Two arms carry the polycarbonate lid over a mower's battery and let it swing up 100 degrees from a hidden pivot; all sizes are in mm from the pivot's axis, with the lid shut. Each arm turns in 5.3 wide slots in two ribs, 3.2 thick and centred 7.6 to each side of its middle plane, and ends in a socket under the lid, 10.2 square, from 21.9 to 32.1 behind the axis with its floor 7 above it. A fixed cover's edge, 15.5 behind the axis, reaches from 6 to 11 above it, the shell below has a slot 12.2 wide, open to the rear from 11 ahead of the axis, and someone may pull the open lid with 20 N at 190 from the pivot; 40,000 arms a year.

A straight arm would strike the fixed cover's edge, which is 19 mm from the axis. So the arm is a goose neck. It drops from the pivot, then curves up to the lid between radii of 22 and 32 mm. Because the curve is centred on the pivot, it passes round that edge with 3 mm to spare at every angle. Just past 100 degrees, the straight part next to the pivot stops against the edge's underside.

I mould it in polycarbonate, like the lid, so that its 10 mm square tongue can be welded into the socket. The arm is 10 mm thick, with a pocket in each side that leaves a 3 mm web and 2.4 mm flanges. The 20 N pull gives 1.9 N m an arm, and 1900 / 150 = 13 MPa in the neck.

The pivots are 5 mm pins moulded on both sides, with a 2 mm core through them against sinks. The mould parts on the middle plane.

CAD program (CadQuery, mm):

```python
"""Battery arm, drawn about its pivot, which lies along z: x runs to the rear and y up, with the lid shut. BATTERY_HINGE and the arm's top are places on the mower; their difference puts the tongue's end 7 above the pivot."""

import cadquery as cq
from math import asin, cos, degrees, radians, sin, tan

RIB_DRAFT = 0.6
UP = (0, 0, 1)
BATTERY_HINGE = (38, 261)
BATTERY_OPEN = 100
BATTERY_ARM = dict(inner=22, outer=32, top=268, elbow=5 - BATTERY_OPEN, heel=-9 - BATTERY_OPEN)
ARM_T = 10
ARM_WEB = 3
ARM_FLANGE = 2.4
SPOKE_W = 9
ARM_HUB = 3.2
PIVOT_D, PIVOT_L = 5, 5


def polar(r, angle):
    """The point at radius r and angle in degrees."""
    return r * cos(radians(angle)), r * sin(radians(angle))


def peg(at, way, d, length, draft):
    """A round boss or core pin of diameter d at its start; with draft it widens as it goes."""
    return cq.Solid.makeCone(d / 2, d / 2 + length * tan(radians(draft)), length, cq.Vector(at), cq.Vector(way))


hinge = BATTERY_HINGE
arm = BATTERY_ARM

inner, outer, elbow, heel, half, top = arm["inner"], arm["outer"], arm["elbow"], arm["heel"], SPOKE_W / 2, arm["top"] - hinge[1]
crook = elbow + degrees(asin(half / inner))

profile = (
    cq.Workplane("XY")
    .moveTo(inner, 0)
    .threePointArc(polar(inner, crook / 2), polar(inner, crook))
    .lineTo(*polar(ARM_HUB, elbow + 90))
    .threePointArc(polar(ARM_HUB, elbow + 180), polar(ARM_HUB, elbow - 90))
    .lineTo(*polar(outer, heel))
    .threePointArc(polar(outer, heel / 2), (outer, 0))
    .lineTo(outer, top)
    .lineTo(inner, top)
    .close()
    .val()
)
face = cq.Face.makeFromWires(profile)
corners = [
    cq.Workplane(obj=face).vertices(cq.selectors.NearestToPointSelector((*corner, 0))).val()
    for corner in (polar(inner, crook), polar(outer, heel))
]
outline = face.fillet2D(4, corners).outerWire()

# a pocket in each side leaves an I-section
recess = cq.Sketch().face(outline.offset2D(-ARM_FLANGE)[0]).circle(ARM_HUB + 1, mode="s")
pocket = (
    cq.Workplane("XY", origin=(0, 0, ARM_T / 2))
    .placeSketch(recess)
    .extrude((ARM_WEB - ARM_T) / 2, taper=RIB_DRAFT)
)

neck = (
    cq.Workplane("XY")
    .add(outline)
    .toPending()
    .extrude(ARM_T / 2, taper=RIB_DRAFT)
    .cut(pocket)
    .union(cq.Workplane(obj=peg((0, 0, ARM_T / 2), UP, PIVOT_D, PIVOT_L, -RIB_DRAFT)))
    .cut(cq.Workplane(obj=peg((0, 0, 0), UP, 2, ARM_T / 2 + PIVOT_L, RIB_DRAFT)))
    .mirror("XY", union=True)
)

result = neck
```
